The front cover of a clinic robot's column: one per machine, 100 a year. It carries nothing but itself, and is held from inside by pieces glued to its back. Heights are from the floor, depths forward from the steel spine's front face.

- Screen, 274 wide, heights 1,162 to 1,506; its face is 50 deep at mid-height and leans back 2.4 degrees.
- Below it a panel, also 274 wide, ending in a half circle of radius 137 about height 1,050. Its face is about 59 deep there.
- Handle spacers, 14 mm across, 158 mm either side of the middle, at 1,040 and 1,060.
- A grey strip that must show, 26 wide, heights 648 to 866.
- The rear cover, 351 wide, whose edge is 10 deep and should tuck inside yours.
- The base cover, flat at 322.

Screen and panel need an even, narrow gap. The column may be up to 1,750 high and 400 wide.

A tall, shallow face without load suits thermoforming: one form, 3.5 mm flame-retardant ABS, and all openings routed afterward.

The shell is 360 wide, so its inside passes over the rear cover with 1 mm a side. Its rim is 4 mm in front of the spine, which gives a 6 mm overlap. Near height 520 the face is only 19 mm from the rim, so the rounded edge starts within the overlap and leaves about 0.5 mm a side there. It ends at 322.5, just above the base cover, and its crown reaches about 1,552.

Depth from the rim follows the neighbours: about 55 mm at the panel, 46 at the screen's middle, shallower below the strip, then 75 at the foot, where it flares toward the base. Large radii join these slopes so that the sheet stretches evenly. Walls have 1.5 degrees of draft and the front edge a 16 mm radius.

One opening takes screen and panel together with 0.6 mm all round. The strip gets its own slot. Two slots, 15.5 wide, let each pair of spacers through with 0.75 mm to spare.

The part in CadQuery (millimetres):

```python
"""Front shell, as it is formed: x across, y up from the floor, z forward from the rim, which lies 4 in front of the spine's face."""

import math
import cadquery as cq

AXIS_1_HEIGHT = 1050
SHEET = 3.5  # wall of the formed shells
DRAFT = 1.5
COLUMN_FOOT, COLUMN_TOP, COLUMN_HALF, COLUMN_EDGE = 322.5, 1555, 180, 16
COLUMN_SEAM = 56  # the rim, measured back from a plane 60 in front of the spine's face
COLUMN_CORNERS = [(COLUMN_HALF, 296, 24), (COLUMN_HALF, COLUMN_TOP - 11, 52), (0, COLUMN_TOP, 1800), (-COLUMN_HALF, COLUMN_TOP - 11, 52), (-COLUMN_HALF, 296, 24)]
FACE_LINE = [(280, -36, 0), (470, 42, 330), (AXIS_1_HEIGHT, -2, 1600), (1580, 20, 0)]  # height, distance back from the same plane, radius
SCREEN_HALF = 137
SCREEN_TOP = 1506
SHUT_LINE = 0.6
SLOT_WIDTH, SLOT_FOOT, SLOT_TOP = 26, 648, 866
HANDLE_BOLT = 158
HANDLE_BOLTS, HANDLE_SPACER = [(side * HANDLE_BOLT, y) for side in (-1, 1) for y in (-10, 10)], 14


def outline(workplane, corners, inset=0.0):
    """A closed wire on workplane inside corners (x, y, radius) that run anticlockwise, set in by inset."""
    bends = []
    for before, (x, y, radius), after in zip(corners[-1:] + corners[:-1], corners, corners[1:] + corners[:1]):
        corner = cq.Vector(x, y)
        into = (corner - cq.Vector(*before[:2])).normalized()
        away = (cq.Vector(*after[:2]) - corner).normalized()
        turn = math.atan2(into.cross(away).z, into.dot(away))
        inward = cq.Vector(-into.y - away.y, into.x + away.x).normalized()
        tip = corner + inward * (inset / math.cos(turn / 2))
        radius = max(radius - math.copysign(1, turn) * inset, 0) if radius else 0
        tangent = radius * math.tan(abs(turn) / 2)
        middle = tip + inward * math.copysign(radius / math.cos(turn / 2) - radius, turn)
        bends.append((tip - into * tangent, middle, tip + away * tangent))
    wire = workplane.moveTo(bends[-1][2].x, bends[-1][2].y)
    for start, middle, end in bends:
        wire = wire.lineTo(start.x, start.y)
        if (start - end).Length > 1e-6:
            wire = wire.threePointArc((middle.x, middle.y), (end.x, end.y))
    return wire.close()


def formed_body(corners, line, edge, inset=0.0, run_on=0.0):
    """The solid that a formed shell wraps: corners drawn up along Z with draft, cut off by line (y, z, radius; y rising) and rounded there.
    With inset it is the room inside; run_on carries it on below the rim."""
    high = max(z for _, z, _ in line) + 5
    low = min(z for _, z, _ in line) - 200
    side = [(line[0][0], low, 0), (line[-1][0], low, 0), *line[::-1]]
    foot = cq.Workplane("XY", origin=(0, 0, -run_on))
    body = outline(foot, corners, inset - run_on * math.tan(math.radians(DRAFT))).extrude(high + run_on, taper=DRAFT)
    body = body.intersect(outline(cq.Workplane("YZ"), side, inset).extrude(500, both=True))
    tops = body.faces().filter(lambda f: f.normalAt().z > 0.5)
    return tops.edges("(not |X) or <Y").fillet(edge - inset)


FRONT_LINE = [(z, COLUMN_SEAM - y, radius) for z, y, radius in FACE_LINE]


def front_shell_body(inset=0.0, run_on=0.0):
    return formed_body(COLUMN_CORNERS, FRONT_LINE, COLUMN_EDGE, inset, run_on)


def dish(half, top):
    """Square at the top and round about axis 1 below."""
    return (
        cq.Workplane("XY")
        .moveTo(half, AXIS_1_HEIGHT)
        .lineTo(half, top)
        .lineTo(-half, top)
        .lineTo(-half, AXIS_1_HEIGHT)
        .threePointArc((0, AXIS_1_HEIGHT - half), (half, AXIS_1_HEIGHT))
        .close()
        .extrude(100)
        .edges("|Z and >Y")
        .fillet(4.5)
    )


screen_opening = dish(SCREEN_HALF + SHUT_LINE, SCREEN_TOP + SHUT_LINE)
slot_opening = (
    cq.Workplane("XY")
    .pushPoints([(0, (SLOT_TOP + SLOT_FOOT) / 2)])
    .slot2D(SLOT_TOP - SLOT_FOOT, SLOT_WIDTH, 90)
    .extrude(100)
)
handle_openings = (
    cq.Workplane("XY")
    .pushPoints([(-HANDLE_BOLT, AXIS_1_HEIGHT), (HANDLE_BOLT, AXIS_1_HEIGHT)])
    .slot2D(2 * HANDLE_BOLTS[-1][1] + HANDLE_SPACER + 1.5, HANDLE_SPACER + 1.5, 90)
    .extrude(100)
)

result = (
    front_shell_body()
    .cut(front_shell_body(SHEET, 1))
    .cut(cq.Workplane("XY").box(500, COLUMN_FOOT, 500, centered=(True, False, True)))
    .cut(screen_opening)
    .cut(slot_opening)
    .cut(handle_openings)
)
```
